- Guides one edge of a sliding battery tray in a drone, and carries half of its weight.
- Datum: the corner between the box's floor and side wall, at mid-length.
- Tray: 2 mm thick, its underside 4 mm above the floor. Its edge runs 1.8 mm from the wall.
- Box: 258.5 mm long inside. The tray enters from one end.
- Straps round the pack pass 9 mm from the wall.
- Fixing face: the floor, smooth laminate. The rail needn't come off again.
- Load: tray and pack weigh 2.6 kg; a landing doubles that, so 26 N down on each side.
- The tray goes in by hand in the field, often with grit on it, and should find its way without looking.
- One for the left and one for the right: 400 a year.

What this calls for is a long groove with a wide mouth. I print it in PA12 powder: it slides well against laminate, and 400 a year don't pay for a mould or an extrusion die, which couldn't make the flared ends anyway.

The rail is 250 mm long, 6 mm wide and 9.5 mm high, so it stays 3 mm clear of the straps. Its groove is 2.8 mm high for the 2 mm tray, and leaves 1.2 mm of nylon at the back. The tray's edge sits 4.2 mm deep in it, with 0.6 mm of play sideways. The lip above keeps the tray from lifting.

A closer groove would be too tight for a gritty tray. Powder printing scatters by about 0.3 mm, so a groove drawn 2.3 mm high can come out only 2 mm high, with no play left, and 0.3 mm of play sideways can vanish too. That is why the groove's roof is 0.5 mm higher than that, and its back 0.3 mm deeper. At worst that leaves 0.5 mm for grit in height and 0.3 mm at the side, with 2.85 mm of nylon in the lip and 1.2 mm at the back before scatter.

Over the last 8 mm the groove opens by 1.2 mm up and down, so the tray finds its way in. Both ends flare alike, and the rail fits either wall when turned round. Its flat underside is bonded to the floor.

The part in FreeCAD (millimetres):

```python
"""Tray rail. Its back, on y = 0, lies against the wall; the groove flares at both ends, so one rail serves either side."""

import FreeCAD as App
import Part
from FreeCAD import Vector

PANEL_T = 2
BOX_W = 116
SLED_W = 108.4
SLED_T = 2
SLED_UP = 4
RAIL_L, RAIL_W, RAIL_H, RAIL_PLAY, RAIL_FLARE = 250, 6, 9.5, 0.3, (8, 1.2)
GRIT_SIDE, GRIT_UP = 0.3, 0.5  # room for grit, beyond the play that the print's scatter can use up

back, end, half = (BOX_W - SLED_W) / 2 - PANEL_T - RAIL_PLAY - GRIT_SIDE, RAIL_L / 2, (SLED_T + RAIL_PLAY + GRIT_UP) / 2
edge = [(-end, half + RAIL_FLARE[1]), (RAIL_FLARE[0] - end, half), (end - RAIL_FLARE[0], half), (end, half + RAIL_FLARE[1])]
rail = Part.makeBox(RAIL_L, RAIL_W, RAIL_H, Vector(-end, 0, 0))
middle = SLED_UP + (SLED_T + GRIT_UP) / 2  # only the roof goes up for grit
corners = [Vector(x, back, middle + z) for x, z in edge + [(x, -z) for x, z in reversed(edge)]]
groove = Part.Face(Part.makePolygon(corners + corners[:1])).extrude(Vector(0, RAIL_W, 0))

result = rail.cut(groove)
Part.show(result)
```
